The motor transistors of a robot joint sit on a board in a closed housing, with no fan. Bring their heat down to the aluminium bearing carrier below. Allow for 10 W until the board has been measured.

The board's underside is 30 mm above the carrier. Take a straight line on the carrier as datum. The transistors' field is 28 mm long along the line, and runs from 13 mm inside it to 4 mm outside. The carrier has two M3 threads 7.5 mm outside the line, 18 mm apart, centred on the field.

Inside the line things turn: a brake wheel comes within 1.5 mm of it, 8.5 to 9.7 mm above the carrier, and an encoder ring reaches up to 25 mm. The board is live underneath and must not be pressed hard. 15,000 a year, for three joints an arm.

The heat must go out over turning parts and then down, so the section is a Z: a foot outside the line, an upright wall on it, and a shelf reaching 13 mm inward under the transistors. This section is constant, so it is extruded in 6063-T6, which conducts well, and sawn into 28 mm lengths. Two 3.4 mm holes are drilled in the foot.

The wall is 4 mm thick. Over its 29 mm height it costs 0.029 / (200 × 112 × 10⁻⁶) = 1.3 K/W. The shelf's top is at 29.2 mm, which leaves 0.8 mm for a soft 1 mm gap pad. The pad insulates, takes up tolerances without pressing hard, and adds about 0.6 K/W at 3 W/mK. At 10 W the board's underside runs about 20 K above the carrier.

The shelf is 3 mm thick, so its underside at 26.2 mm passes 1.2 mm above the encoder ring.

CAD program (FreeCAD, mm):

```python
"""Heat sink. It leads the motor transistors' heat from under the board to the carrier, and so to the housing."""

import FreeCAD as App
import Part
from FreeCAD import Vector

CLEARANCE = {2: 2.4, 3: 3.4, 4: 4.5, 5: 5.5, 6: 6.6, 8: 8.5}
PLATE = 2
PILLAR = 18
SPACER = 10
SINK_LENGTH = 28
SINK_WALL = 4
SINK_FOOT = 7
SINK_REACH = 13
SINK_TOP = 3
SINK_SCREWS = [(x, SINK_WALL + SINK_FOOT / 2) for x in (-9, 9)]
GAP_PAD_ROOM = 0.8

SINK_HEIGHT = PILLAR + PLATE + SPACER - GAP_PAD_ROOM
SINK_SECTION = [
    (0, 0), (SINK_WALL + SINK_FOOT, 0), (SINK_WALL + SINK_FOOT, SINK_WALL), (SINK_WALL, SINK_WALL), (SINK_WALL, SINK_HEIGHT),
    (-SINK_REACH, SINK_HEIGHT), (-SINK_REACH, SINK_HEIGHT - SINK_TOP), (0, SINK_HEIGHT - SINK_TOP),
]

points = [Vector(-SINK_LENGTH / 2, y, z) for y, z in SINK_SECTION]
section = Part.Face(Part.makePolygon(points + points[:1]))
sink = section.extrude(Vector(SINK_LENGTH, 0, 0))
for x, y in SINK_SCREWS:
    sink = sink.cut(Part.makeCylinder(CLEARANCE[3] / 2, SINK_WALL + 2, Vector(x, y, -1)))

result = sink
Part.show(result)
```
